The ball screw in our electric cylinder would spin the rod along with it. Two of these parts, on opposite sides of the rod's wide rear end, stop that by sliding in slots of a fixed steel sleeve.

All radii are from the rod's axis. The rod has a round-ended pocket, 40 x 8 mm, with a flat floor at 19.5 mm; its outside is at 21.5 mm, and 3 mm of wall is left under the floor. A 2 mm grease hole opens in the middle of the floor. The sleeve lies between 22 and 24.75 mm, and its slots are 8.2 mm wide. A rotor spins outside, at 26 mm. Near full extension the front ends of the parts run inside the fixed front head, whose bore is at 25 mm. The part is fitted after the sleeve, from outside through the slot.

The screw's torque is 6.9 N m at the continuous 3,900 N of thrust and twice that in peaks, shared by two. Speed reaches 558 mm/s, and life is a million double strokes of 152.4 mm. Both flanks need grease. Make 1,200 a year.

Long sliding against a steel slot calls for bronze. Each key is milled from CuSn12 bar, with round ends to suit the pocket.

The key is 5 mm high, so its top is at 24.5 mm and its corners at 24.82 mm. That is 1.2 mm inside the rotor, but only 0.18 mm inside the front head's bore, so the key clears both with little height to spare. The flank meets the slot over about 2.8 mm of height and 32 mm of straight length. At 3,900 N each key takes 6.9 / (2 x 0.023) = 150 N, or 1.7 MPa, and twice that in peaks.

The width is 7.96 mm: close in the pocket, which takes the side force, and 0.12 mm free on each side in the slot. Two M2.5 screws, 26 mm apart, hold the key down against tipping. Their heads sink into counterbores 2.5 mm deep, so nothing stands above the top.

Grease rises through a 2 mm hole in the middle and leaves by a 1.5 mm cross hole, 3.4 mm above the floor. That is within the rubbing height on both flanks.

The part in build123d (millimetres):

```python
"""Guide key. z = 0 is the pocket's floor, 19.5 mm from the rod's axis; z points outward, x along the rod."""

from build123d import *

PLAY = 0.04
GUIDE_L = 40
GUIDE_W = 8
GUIDE_H = 5
GUIDE_SCREW_D, GUIDE_SCREWS, GUIDE_CBORE, GUIDE_WEB = 2.5, (-13, 13), 5, 2.5
FEED_D, OUTLET_D, OUTLET_Z = 2, 1.5, 3.4  # grease hole from the floor, and the cross hole to both flanks
LOW = (Align.CENTER, Align.CENTER, Align.MIN)
CUT = Mode.SUBTRACT


def rounds(z, *steps, mode=Mode.ADD):
    """Cylinders on the z axis, one after the other from z; each step is (diameter, z of its end)."""
    for d, end in steps:
        with Locations((0, 0, min(z, end))):
            Cylinder(d / 2, abs(end - z), align=LOW, mode=mode)
        z = end


with BuildPart() as key:
    with BuildSketch():
        SlotOverall(GUIDE_L - PLAY, GUIDE_W - PLAY)
    extrude(amount=GUIDE_H)
    with Locations(*[(x, 0, GUIDE_H) for x in GUIDE_SCREWS]):
        CounterBoreHole(GUIDE_SCREW_D / 2 + 0.2, GUIDE_CBORE / 2, GUIDE_H - GUIDE_WEB)
    rounds(0, (FEED_D, OUTLET_Z), mode=CUT)
    with Locations((0, 0, OUTLET_Z)):
        Cylinder(OUTLET_D / 2, GUIDE_W, rotation=(90, 0, 0), mode=CUT)

result = key.part
```
